Users of a fume enclosure reach in with both arms through this clear lower half of its sash, where 125 m³/h of room air must enter at 0.4 to 0.6 m/s. In mm from the middle (y) and down from its hinge axis (s), hinges take M4 screws at (0, 20) and (±130, 20), a 12 N magnet has an M4 stud at (0, 222), a 40 x 12 strike at (297, 202) meets a 15 N catch, and one with two M3 screws at (±15, 89.6) meets a 30 N catch that holds the lifted sash for hours; the side walls' outer faces are at y ±311. It folds onto an upper leaf whose fixed hinge plates lie flush with an axis 260 mm away, and both swing out 141 degrees under 30 N at the side edge; plan 400 a year, for solvent vapour and mild detergent.

Air speed sets the openings. Two of 210 x 170 mm with 70 mm corners total 0.063 m², and 0.0347 m³/s through them gives 0.55 m/s.

The leaf is 9.5 mm cast acrylic, routed, then drilled and tapped. It is 660 mm wide, so 19 mm stands past each side wall for the fingers. The weakest place is the band above an opening, at a hinge hole. If that band alone takes 30 N at the side edge, the stress is 30 x 200 / (28 x 9.5² / 6) = 14 MPa, about a fifth of acrylic's strength.

It ends at s 238, 22 mm short of the upper hinge axis. When the folded sash swings up, its end passes the fixed hinge plates by about 2.5 mm; just over 4 mm more length would hit them.

The openings stand 100 mm apart, which leaves a web for the 30 N strike. Glue would creep under that steady pull, so the web has two tapped M3 holes.

CAD program (build123d, mm):

```python
"""Lower leaf. The brief's y is x here, and its s is -y, as y runs up from the hinge axis; z = 0 is the inner face."""

from math import atan2, asin, cos, degrees, radians, sin, tan
from build123d import *

CEILING = 600
FRONT_X, LEAN = 503, 10  # the front plane at the ceiling, and its slope
LEAF, LEAF_GAP, LEAF_HOLE = 9.5, 2, 5
TOP_AXIS, MID_AXIS, LOWER_L, LOWER_W = 76, 336, 238, 660  # folded up, the lower leaf ends short of the top hinges' knuckles
AJAR = 7
ARM_Y, ARM_S, ARM_W, ARM_H, ARM_R = 155, 119, 210, 170, 70
MID_HINGE_Y = (-130, 0, 130)
HINGE_T = 3.5
HINGE_SCREW = 20
MAGNET_S = 222
MAGNET_H = 7
CATCH_H = 16
STRIKE_W = 12
STRIKE_T = 1.2
LIFT_STRIKE_PITCH = 30
BRACKET_UP = 94
HOUSING_L = 505
POD_FOOT = 41
POD_LEAN = 10
POD_Z = 602
BOARD_UP = 55
BUMPER_UP = 15
BUMPER_D = 20
BUMPER_TIP = 15.5
BUMPER_H = 10
BUMPER_R = 3
SIDES = (-1, 1)


def swung(frame, angle):
    """The frame of a sash leaf that has swung outward on its hinges."""
    return frame * Pos(0, 0, AXIS_OUT) * Rot(-angle, 0, 0) * Pos(0, 0, -AXIS_OUT)


def lift_to_bumpers():
    """How far the folded sash swings until the lower leaf meets the bumpers' rounded rims."""
    slant = atan2((BUMPER_D - BUMPER_TIP) / 2, BUMPER_H)
    rim = BUMPER_TIP / 2 + BUMPER_R * (tan(slant) - 1 / cos(slant))
    reach = (CONTROLS * Pos(0, BUMPER_UP - BOARD_UP - rim, BUMPER_H - BUMPER_R)).position - (UPPER * Pos(0, 0, AXIS_OUT)).position
    return degrees(atan2(reach.X, -reach.Z) - asin((STRIKE_T + MAGNET_H + LEAF - HINGE_T + BUMPER_R) / reach.length)) - LEAN


SLOPE = Plane((0, 0, 0), x_dir=(0, 1, 0), z_dir=(cos(radians(LEAN)), 0, sin(radians(LEAN))))
FRONT = Pos(FRONT_X, 0, CEILING) * SLOPE.location
AXIS_OUT = LEAF + HINGE_T
UPPER = FRONT * Pos(0, -TOP_AXIS, 0)
POD = Pos(HOUSING_L, 0, POD_Z)
POD_FACE = Plane((POD_FOOT, 0, 0), x_dir=(0, 1, 0), z_dir=(cos(radians(POD_LEAN)), 0, -sin(radians(POD_LEAN))))
CONTROLS = POD * POD_FACE.location * Pos(0, BOARD_UP, 0)
FOLD = round(180 - AJAR - degrees((STRIKE_T + MAGNET_H - 2 * HINGE_T) / (MAGNET_S - STRIKE_W / 2)), 2)
LIFT = round(lift_to_bumpers(), 1)
RAISED = swung(swung(UPPER, LIFT) * Pos(0, TOP_AXIS - MID_AXIS), AJAR + FOLD)  # the lower leaf, folded and lifted
BRACKET_ROOT = (RAISED.inverse() * CONTROLS * Pos(0, BRACKET_UP - BOARD_UP)).position
LIFT_STRIKE_S = round(-BRACKET_ROOT.Y - CATCH_H / 2, 1)
STRIKE_SCREWS = [(s * LIFT_STRIKE_PITCH / 2, -LIFT_STRIKE_S) for s in SIDES]


def leaf(width, top, bottom, holes):
    """An acrylic leaf between two distances down the slope."""
    with BuildPart() as part:
        with BuildSketch():
            with Locations((0, -(top + bottom) / 2)):
                RectangleRounded(width, bottom - top, 3)
            with Locations(*[(y, -s) for y, s in holes]):
                Circle(LEAF_HOLE / 2, mode=Mode.SUBTRACT)
        extrude(amount=LEAF)
    return part.part


with BuildPart() as lower:
    add(leaf(LOWER_W, LEAF_GAP / 2, LOWER_L, [(y, HINGE_SCREW) for y in MID_HINGE_Y] + [(0, MAGNET_S)]))
    with BuildSketch():
        with Locations(*[(s * ARM_Y, -ARM_S) for s in SIDES]):
            RectangleRounded(ARM_W, ARM_H, ARM_R)
        with Locations(*STRIKE_SCREWS):  # tapped M3
            Circle(1.5)
    extrude(amount=LEAF, mode=Mode.SUBTRACT)

result = lower.part
```
